We need a small carrier that joins a plug-in radio receiver to a six-wire lead on a classroom robot car. 1,000 a year, indoor use.

Datum: x across, y to the rear, origin 0.8 mm behind the receiver port's pin row. The upright port is 39.5 x 10.5 mm. Its nine round tails, 0.8 mm in diameter, are in three groups 10.8 apart, 3.2 apart within a group, centred on x = 0. Its fixing lug takes an M2 screw at (1, -8.3). The deck below offers two M3 positions at (±10.5, 8), with 3 mm spacers of 6 mm diameter under the carrier and 5.6 mm screw heads above. The lead ends in a keyed 2 x 3 plug of 2 mm pitch; its socket has 0.5 mm square pins and a body of 8 x 5.6 mm, and must sit behind the port. Supply is 3.3 V, 50 mA at most. Children push the receiver in and pull it out by hand.

This is a circuit board: 1.6 mm FR4, etched and drilled, since it has to connect pins as well as carry them.

The nine tails span 28 mm, so a 36 mm wide board holds them all and the port's body may overhang slightly at each end. The tails get 1.0 mm holes and the lug a 2.2 mm hole, so that pulling the receiver loads a screw as well as solder.

The port's body ends at y = 4.45. Behind it the six-pin socket sits at (2, 8.3), with 0.8 mm holes on the 2 mm grid. Its body reaches from x = -2 to 6, and the right-hand screw's head starts at 7.7, so they clear by 1.7 mm. The board ends at y = 12, with its two rear corners cut by 6 mm; about 3.9 mm is left from the screw centres to the cuts, enough for the 6 mm spacers. The front edge is at -14.5, and a second 2.2 mm hole lies there at (1, -12.2).

An outline with holes would connect nothing, so the model has the copper too. It is 0.035 mm thick and lies on the underside, where a pull on the receiver draws the pads against the board and not off it. Each tail gets a 2 mm pad and each socket pin a 1.5 mm one. Six tracks, 0.5 mm wide, join them without crossing. They keep at least 0.4 mm from each other's pads and 0.5 mm from the spacers, and would carry 1 A where 50 mA at most flow.

A PlayStation port needs six of its nine pins here: 1 data, 2 command, 4 ground, 5 supply, 6 attention and 7 clock. From x = 0 to 4, the socket's front row is ground, supply, attention, and its rear row command, data, clock. The designer of the board at the lead's other end is asked to give its socket the same order. Pin 1 is taken to be the tail at x = -14. The brief doesn't say so, and it must be checked on the port before boards are ordered: counted from the other end, ground and attention would change places, and the tracks would have to be redrawn.

The model, in build123d:

```python
"""Receiver adapter."""

from build123d import *

M3_HOLE = 3.2
M2_HOLE = 2.2
PCB = 1.6
PITCH = 2.54
PIN_HOLE = 1
DF_PITCH = 2
DF_HOLE = 0.8
ADAPTER_W = 36
ADAPTER_FRONT = -14.5
ADAPTER_REAR, ADAPTER_CORNER = 12, 6  # a strip with cut corners behind the port carries the screws and the socket
ADAPTER_HOLES = [(-10.5, 8), (10.5, 8)]
ADAPTER_SPARE, ADAPTER_LUG = (1, -12.2), (1, -8.3)
ADAPTER_HEADER = (2, 8.3)
RECEIVER_AT = (0, -0.8)
PORT_PINS = [10.8 * group + 3.2 * k for group in (-1, 0, 1) for k in (-1, 0, 1)]  # solder tails of the PlayStation controller port
COPPER, PIN_PAD, DF_PAD, TRACK_W = 0.035, 2, 1.5, 0.5  # on the underside
TRACKS = [[(-14, -0.8), (-2, 11), (2, 11), (2, 9.3)],  # pin 1, data
          [(-10.8, -0.8), (0, 9.3)],  # pin 2, command
          [(-3.2, -0.8), (0, 7.3)],  # pin 4, ground
          [(0, -0.8), (2, 7.3)],  # pin 5, 3.3 V
          [(3.2, -0.8), (4, 7.3)],  # pin 6, attention
          [(7.6, -0.8), (6, 9.3), (4, 9.3)]]  # pin 7, clock


def outline(points, radius=0):
    """A polygon, its points counter-clockwise, with rounded corners."""
    with BuildSketch() as shape:
        Polygon(*points, align=None)
        if radius:
            fillet(shape.vertices(), radius)
    return shape.sketch


def holes(places, diameter):
    with BuildSketch() as pattern:
        with Locations(*places):
            Circle(diameter / 2)
    return pattern.sketch


def row(count, pitch):
    return [(k - (count - 1) / 2) * pitch for k in range(count)]


def point(frame, *at):
    return (frame * Pos(*at)).position


def plan(frame, places):
    return [(p.X, p.Y) for p in (point(frame, *at) for at in places)]


def seat(at):
    """A part's place on its board: its middle and, if it is turned, its angle."""
    return Location((*at[:2], 0), (0, 0, at[2] if len(at) > 2 else 0))


def pins_at(at, columns, rows=1, pitch=PITCH):
    return plan(seat(at), [(x, y) for x in row(columns, pitch) for y in row(rows, pitch)])


def port_pins():
    return [(RECEIVER_AT[0] + x, RECEIVER_AT[1]) for x in PORT_PINS]


def copper():
    """Pads and tracks, open where the pins pass."""
    socket_pins = pins_at(ADAPTER_HEADER, 3, 2, DF_PITCH)
    with BuildSketch() as layer:
        add(holes(port_pins(), PIN_PAD))
        add(holes(socket_pins, DF_PAD))
        for points in TRACKS:
            add(holes(points, TRACK_W + 0.1))  # rounds the bends
            for a, b in zip(points, points[1:]):
                a, b = Vector(a), Vector(b)
                side = (b - a).normalized().rotate(Axis.Z, 90) * (TRACK_W / 2)
                add(outline([a - side, b - side, b + side, a + side]))
        add(holes(port_pins(), PIN_HOLE), mode=Mode.SUBTRACT)
        add(holes(socket_pins, DF_HOLE), mode=Mode.SUBTRACT)
    return layer.sketch


half = [(ADAPTER_W / 2, ADAPTER_FRONT), (ADAPTER_W / 2, ADAPTER_REAR - ADAPTER_CORNER), (ADAPTER_W / 2 - ADAPTER_CORNER, ADAPTER_REAR)]
with BuildPart() as board:
    with BuildSketch():
        add(outline(half + [(-x, y) for x, y in reversed(half)], 0.5))
        add(holes(ADAPTER_HOLES, M3_HOLE), mode=Mode.SUBTRACT)
        add(holes([ADAPTER_LUG, ADAPTER_SPARE], M2_HOLE), mode=Mode.SUBTRACT)
        add(holes(port_pins(), PIN_HOLE), mode=Mode.SUBTRACT)
        add(holes(pins_at(ADAPTER_HEADER, 3, 2, DF_PITCH), DF_HOLE), mode=Mode.SUBTRACT)
    extrude(amount=PCB)
    with BuildSketch():
        add(copper())
    extrude(amount=-COPPER)

result = board.part
```
